One of two lengthwise members under a robot's load deck. Measure along it from its middle, rearward positive.

- Stands on three posts, at -280, 140 and 280 mm, through steel pads welded under it. An M8 screw with a 16 mm washer goes into each post from above.
- Steel deck plate welded on top, with an 18 mm hole over each post; 20 mm between pads and plate.
- Five steel cross members are welded to its inner side, at -280, -140, 0, 140 and 280 mm.
- The plate's edge over its outer side is at ±399 mm, and it may not stand out beyond that.
- Worst load: the whole 1472 N on this one rail, midway between the posts furthest apart.
- Painted with the frame. Needed: 1000 a year.

The height is given as 20 mm, so strength has to come from width. A standard steel tube of 40 x 20 x 1.5 has a section modulus of about 1100 mm³. With 1472 N in the middle of the 420 mm span, taken as simply supported, it sees 155 N m and 141 MPa, against 235 MPa for S235. Mild steel also welds readily to plate, pads and cross members.

The tube is sawn to 796 mm, which ends 1 mm inside the plate's edge.

At each post the lower wall has a 9 mm hole for the screw and the upper wall an 18 mm hole. Screw and washer drop through the upper one and clamp only the lower wall, so tightening can't crush the tube. The deck can then be unbolted from above.

The model, in CadQuery:

```python
"""Deck rail."""

import cadquery as cq

POST_YS = (-280, 140, 280)
DECK_TUBE = (40, 20, 1.5)
DECK_RAIL_L = 796
POST_ACCESS_D = 18
CLEAR = {3: 3.4, 4: 4.5, 5: 5.5, 6: 6.6, 8: 9}


def tube(size, length):
    """Rectangular tube along Y that lies on Z = 0."""
    w, h, wall = size
    outer = cq.Workplane("XY").box(w, length, h).edges("|Y").fillet(2 * wall)
    inner = (
        cq.Workplane("XY")
        .box(w - 2 * wall, length, h - 2 * wall)
        .edges("|Y")
        .fillet(wall)
    )
    return outer.cut(inner).translate((0, 0, h / 2))


rail = (
    tube(DECK_TUBE, DECK_RAIL_L)
    .faces(">Z")
    .workplane(origin=(0, 0, 0))
    .pushPoints([(0, y) for y in POST_YS])
    .cboreHole(CLEAR[8], POST_ACCESS_D, DECK_TUBE[1] / 2)
)

result = rail
```
